The rotor of a servo motor carries surface magnets between two end rings, which also provide the metal removed in balancing. Design the ring.

- Shaft seat: 30.04 mm, steel. It can run on past the magnets as far as the ring needs. At the front it ends at a collar 35 mm across, and the front ring's outer face stands against that.
- Magnets: from radius 18 to 21.5, north and south in turn, ending flat against the ring. Their field must not be shorted at the ends.
- A glass-fibre wrap with a 43 mm bore covers the magnets and is bonded to 3 mm of each ring's rim.
- The stator's bore is 44.6 mm.
- 5000 rpm at most; the rotor warms by about 80 K.
- Two a motor, 12,000 a year.

Steel would bridge neighbouring poles and waste flux, so the ring is aluminium 6061-T6, turned from tube. It is 43 mm outside, level with the magnets, so the wrap runs on without a step.

The bore is 29.97 mm, a press fit of 0.07. Aluminium outgrows the steel shaft by 11.5 × 10⁻⁶ × 80 × 30 = 0.03 mm when hot, which leaves 0.04 mm of grip. Cold, the bore sees about 135 MPa of hoop stress, roughly half the alloy's yield.

Four millimetres of thickness give the wrap its 3 mm and leave depth for balancing. The collar leaves the front ring's face bare only from radius 17.5 to 21.5, so the holes are 2.5 mm across, on a radius of 19.3 mm: that keeps them 0.5 mm off the collar and leaves 0.9 mm of wall at the rim. Each, 2.5 deep, removes 0.03 g, and a heavier correction takes several side by side. All edges have 0.4 mm chamfers, to start the press and spare the fibres.

CAD program (CadQuery, mm):

```python
"""Balance ring."""

import cadquery as cq

LEAD_IN = 0.4
CORE_SEAT_D = 30
PRESS_FIT = 0.04
RING_FIT = 0.07
ROTOR_D = 43
RING_T = 4


def tube(inside, outside, length, edge):
    """A ring between two diameters, with all four edges broken."""
    return (
        cq.Workplane("XY")
        .circle(outside / 2)
        .circle(inside / 2)
        .extrude(length)
        .edges("%CIRCLE")
        .chamfer(edge)
    )


inside = CORE_SEAT_D + PRESS_FIT - RING_FIT
outside = ROTOR_D
length = RING_T
edge = LEAD_IN

result = tube(inside, outside, length, edge)
```
